- One-way valve for a diver's exhaled breath: opens outward at a few millibars and keeps water out between breaths.
- Datum: the flat outer face of a 2.5 mm ABS wall. The port in it is 27 mm across, bridged by thin ribs that meet in a hub at least 6 mm across, with a 3 mm hole through its middle. Behind the middle of the hole 7 mm are free, behind the hub's edge only 5 mm; then comes the moving lever of the air valve.
- Round the port stands a rim, 31.6 mm across at the face and flaring to 40.4 mm at 4.2 mm out.
- Flow: up to 196 l/min at 50 m depth.
- Inhaling pulls the valve inward with about 5 mbar.
- Sea water from 4 °C, saliva, some sand.
- Fitted and replaced by hand, without tools or glue.
- 5,000 a year.

Between breaths only the valve's own elasticity closes it, so it has to be thin and stay soft in the cold. I mould it in silicone as one piece with its fastening.

- **Disc:** 30 mm across. It overlaps the port by 1.5 mm all round and clears the rim by 0.8 mm. It thins from 1.2 mm near the middle to 0.65 mm at the edge, so the lip lifts first.
- **Preload:** the underside is dished 0.25 mm, so the lip touches before the middle does. The 2.9 mm stem is 0.1 mm short for the wall and stays stretched. Both press the lip onto the face.
- **Fastening:** a 4.4 mm barb pulls through the 3 mm hole and locks behind the wall. A tapered tail leads it in and gives fingers something to pull.
- **Support:** when the diver inhales, the disc rests on the port's ribs and can't be sucked through.

The part in FreeCAD (millimetres):

```python
"""Exhaust valve. z points outward, to the water; the wall's outer face lies at z = FACET."""

import FreeCAD as App
import Part
from FreeCAD import Vector

WALL = 2.5
FACET = 15
FLAP_D = 30
FLAP_HOLE = 3

barb = FACET - WALL + 0.1
stem_r = (FLAP_HOLE - 0.1) / 2

profile = [
    (0, barb - 6.5),
    (0.8, barb - 6.5),
    (1, barb - 2),
    (2.2, barb),
    (stem_r, barb),
    (stem_r, FACET),
    (3, FACET),
    ((FLAP_D - 1.5) / 2, FACET - 0.25),
    (FLAP_D / 2, FACET - 0.25),
    (FLAP_D / 2, FACET + 0.4),
    (2.5, FACET + 1.2),
    (0, FACET + 1.2),
]
points = [Vector(r, 0, z) for r, z in profile]
face = Part.Face(Part.makePolygon(points + points[:1]))

result = face.revolve(Vector(0, 0, 0), Vector(0, 0, 1), 360)
Part.show(result)
```
